A small power converter has to stand upright on a robot's aluminium deck, and it has no mounting holes. Design what holds it.

Datum: the deck's top face, at one lower corner of the board. The board is 1.6 mm thick, 45 mm long and 24 mm high. Its lower edge must be insulated from the deck. Components stand out on both sides from 6 mm above the deck upward. The deck has two M3 tapped holes in line with the board, 3.5 mm beyond each end of it; pan heads are 5.6 mm across.

The board with its plug weighs 36 g. Technicians pull the plug off upward, with perhaps 30 N, and the robot shakes on gravel. The board need never leave its holder. Twenty a year, one per robot.

With no holes in the board, its lower edge is the only place to grip, so it is glued into a slot. The holder is a plain bar, 60 × 12 × 5 mm, sintered in PA12, which insulates and can go in with other nylon pieces.

- **Slot:** 1.8 mm wide, 0.1 mm a side for glue, and 3.5 mm deep. That glues about 45 × 3.5 × 2 = 315 mm², so a 30 N pull loads the joint with only 0.1 MPa.
- **Floor:** 1.5 mm of nylon stays under the board and keeps it off the metal.
- **Height:** 5 mm, which ends 1 mm below the lowest components.
- **Screw holes:** 3.3 mm, 52 mm apart, one beyond each end of the slot. The heads clear the board by 0.7 mm, so the foot can be unscrewed with the board in it.
- **Width:** 12 mm, which steadies the upright board against sideways shaking.

The part in CadQuery (millimetres):

```python
"""ATX foot."""

import cadquery as cq

CLEAR = 3.3
BOARD_T = 1.6
ATX_AT = (-86, 84)
ATX_SIZE = (45, 24)
ATX_FOOT = (12, 60, 5)
ATX_SCREWS = [(ATX_AT[0], ATX_AT[1] + y) for y in (-3.5, ATX_SIZE[0] + 3.5)]

width, length, height = ATX_FOOT
slot = (
    cq.Workplane("XY", origin=(0, ATX_SIZE[0] / 2, 1.5))
    .rect(BOARD_T + 0.2, ATX_SIZE[0] + 0.2)
    .extrude(height - 1.5)
)
foot = (
    cq.Workplane("XY")
    .center(0, ATX_SIZE[0] / 2)
    .rect(width, length)
    .extrude(height)
    .edges("|Z")
    .fillet(2)
    .cut(slot)
)
foot = (
    foot.faces(">Z")
    .workplane(origin=(0, 0, height))
    .pushPoints([(0, y - ATX_AT[1]) for _, y in ATX_SCREWS])
    .hole(CLEAR)
)

result = foot
```
